- Hangs at the end of a hoist line, above a pair of lifting tongs, and keeps the empty line taut as it pays out. It should weigh 80 to 100 g.
- The line is 0.7 mm braid, tied on by hand; it must leave on the centre line, upward.
- When wound in, the top meets the rim of a small ceramic eye, 5.5 mm across, which stands 1 mm below a flat guide, so it must be flat and smooth.
- Below, two steel straps 1.5 mm thick and 9.2 wide are held by one 3 mm rivet. Their inner faces are 6.3 mm apart, as the tongs need.
- Load: 59 N rated, 100 N if the line snags.
- It gets wet, knocks against things and must not rust.
- 2,000 a year.

Mass in a small bulk that does not rust points to brass, and the free-cutting grade turns quickly from bar. A body 25 mm across and 21 high, with its stem, comes to about 10.4 cm³, or 88 g.

The stem is 6.3 mm across, exactly the distance between the straps, so they lie against it and the rivet draws nothing crooked. The rivet's 3.1 mm hole sits 8 mm below the body. About 12 mm² remain beside it, and 100 N put 8 MPa on them.

The line enters through a 2.5 mm bore down the middle and comes out at a cross hole 2.3 mm below the body, where it is tied. So it pulls on the axis, and the knot stays away from the guide. Sharp edges where the line bends could cut the braid and drop the load, so the bore's upper mouth, both mouths of the cross hole and the edge where the two holes meet are rounded to 0.3 mm and polished. That makes the upper mouth 3.1 mm across, so the eye's 5.5 mm rim still lands on the flat. The top is flat, with 1 mm chamfers on the body's edges against knocks.

The model, in CadQuery:

```python
"""Hook weight."""

import cadquery as cq

WEIGHT_D = 25
WEIGHT_H = 21
WEIGHT_BORE = 2.5
LINE_EDGE_R = 0.3  # on every edge that the line bends over; polished
TONG_T = 3
WEIGHT_EYE, WEIGHT_RIVET, WEIGHT_END = -2.3, -8, -12.6  # down its stem; the line comes down the bore and is tied through the eye
TONG_PLAY = 0.3

STACK = 2 * TONG_T + TONG_PLAY  # two jaws side by side

r = WEIGHT_D / 2
weight = (
    cq.Workplane("XZ")
    .polyline([
        (0, WEIGHT_END),
        (STACK / 2 - 0.3, WEIGHT_END),
        (STACK / 2, WEIGHT_END + 0.3),
        (STACK / 2, 0),
        (r - 1, 0),
        (r, 1),
        (r, WEIGHT_H - 1),
        (r - 1, WEIGHT_H),
        (0, WEIGHT_H),
    ])
    .close()
    .revolve(360, (0, 0, 0), (0, 1, 0))
)

line_way = (
    cq.Workplane("XY", origin=(0, 0, WEIGHT_EYE))
    .circle(WEIGHT_BORE / 2)
    .extrude(WEIGHT_H - WEIGHT_EYE)
)
weight_holes = (
    cq.Workplane("XZ")
    .pushPoints([(0, WEIGHT_EYE), (0, WEIGHT_RIVET)])
    .circle(3.1 / 2)
    .extrude(STACK / 2 + 1, both=True)
)
weight = weight.cut(line_way).cut(weight_holes)

# round the bore's upper mouth, both mouths of the cross hole, and the edge where the two holes meet
mouth = weight.faces(">Z").edges(cq.selectors.RadiusNthSelector(0))
eye = weight.edges().filter(
    lambda e: e.geomType() != "LINE" and abs(e.Center().z - WEIGHT_EYE) < 2
)
weight = weight.newObject(mouth.vals() + eye.vals()).fillet(LINE_EDGE_R)

result = weight
```
